Under the deck of a small battery vehicle, a hydraulic damper slows a sprung lever. This part holds the damper's fixed eye. The deck is 10 mm mild steel plate, painted after welding. The eye is 10 mm thick and 16 mm across, and its middle plane lies 20 mm below the deck's underside. It turns on a bought shoulder screw with an 8 mm shoulder 10.2 mm long and an M6 thread 11 mm long, put in from below. The damper pulls sideways with up to 1.1 kN each time the lever is let go. 300 are needed a year.

The eye's plane fixes the length. Half the screw's shoulder is 5 mm, so the post ends 15 mm below the deck. I let it pass through the plate as well, which makes it 25 mm long and lets the plate locate it for welding.

It is S235 round bar, 20 mm across, faced and tapped on a lathe. The 1.1 kN acts 20 mm from the deck's underside, which gives 22 Nm and about 28 MPa at that section. Stiffness and a broad seat for the screw's shoulder matter more than strength here.

The M6 thread is 13 mm deep for the screw's 11 mm, so the shoulder seats before the thread runs out. The edges are chamfered by 0.5 mm. Plain weldable steel lets the post be coated together with the deck.

The part in FreeCAD (millimetres):

```python
"""Damper post, drawn upside down: z = 0 lies flush with the deck's top, and z runs down to the tapped end."""

import FreeCAD as App
import Part
from FreeCAD import Vector

DECK_Z = 266
DECK_T = 10
UNDER_DECK = DECK_Z - DECK_T
STOP_POST_D = 20
DOG_Z = UNDER_DECK - 15
PITCH = {3: 0.5, 4: 0.7, 5: 0.8, 6: 1, 8: 1.25, 10: 1.5, 12: 1.75}


def turned(d, length, edge=0.5):
    """A round piece with its edges chamfered."""
    piece = Part.makeCylinder(d / 2, length)
    return piece.makeChamfer(edge, [e for e in piece.Edges if isinstance(e.Curve, Part.Circle)])


def drill(shape, place, d, depth):
    """A hole from that place, against its z."""
    return shape.cut(Part.makeCylinder(d / 2, depth, place, Vector(0, 0, -1)))


def tap(shape, place, d, depth):
    """A blind thread, drilled three pitches deeper."""
    shape = drill(shape, place, d, depth)
    return drill(shape, place, round(d - PITCH[d], 1), depth + 3 * PITCH[d])


post = turned(STOP_POST_D, DECK_Z - DOG_Z)
post = tap(post, Vector(0, 0, DECK_Z - DOG_Z), 6, 13)

result = post
Part.show(result)
```
